The upper and lower frames of a small robot's body need a tie at the middle of each side. Take half height on the side's middle line as datum.

Each frame offers one M3 thread, 87 mm above and 87 mm below the datum, in flat faces that share a plane. A cover panel lies directly on the tie, with its back 2 mm in front of that plane, and is fixed to the tie by an M2 screw 25 mm below the datum. The panel has 6.6 mm holes that leave room for the heads of the M3 screws. Other bracing begins 8 mm to either side of the middle line, and thin leads have to rise through what you leave free.

In a hard landing the tie sees up to 100 N, pull or push. Make it for six a year.

The cover's position fixes the thickness at 2 mm, so this is a flat strip, laser-cut from 7075-T6 sheet and anodised black. I make it 9 mm wide with round ends. That leaves 3.5 mm on each side for the leads.

Pull is no problem: beside a 3.3 mm screw hole 5.7 x 2 = 11.4 mm² remain, so 100 N gives 9 MPa. Push decides the width. With I = 9 x 2³ / 12 = 6 mm⁴ and 174 mm between the screws, the strip buckles at about 140 N even if its ends are taken as hinged.

The cover's M2 thread is tapped straight through the sheet. Two millimetres give five turns, enough for a screw that only holds a panel, and no nut is needed behind it.

CAD program (CadQuery, mm):

```python
"""Strut. The upright in the middle of a side."""

import cadquery as cq

EDGE_Z = 87  # the rows of screws in the frames
LATTICE_T = 2
STRUT_W = 9
STRUT_SCREW = (0, -25)  # a cover's screw in this strut
STRUT_THREAD = 2  # a metric thread, cut right through

result = (
    cq.Workplane("XY")
    .slot2D(2 * EDGE_Z + STRUT_W, STRUT_W, 90)
    .extrude(LATTICE_T)
    .faces(">Z")
    .workplane(origin=(0, 0, 0))
    .pushPoints([(0, EDGE_Z), (0, -EDGE_Z)])
    .hole(3.3)
    .pushPoints([STRUT_SCREW])
    .hole(STRUT_THREAD)
)
```
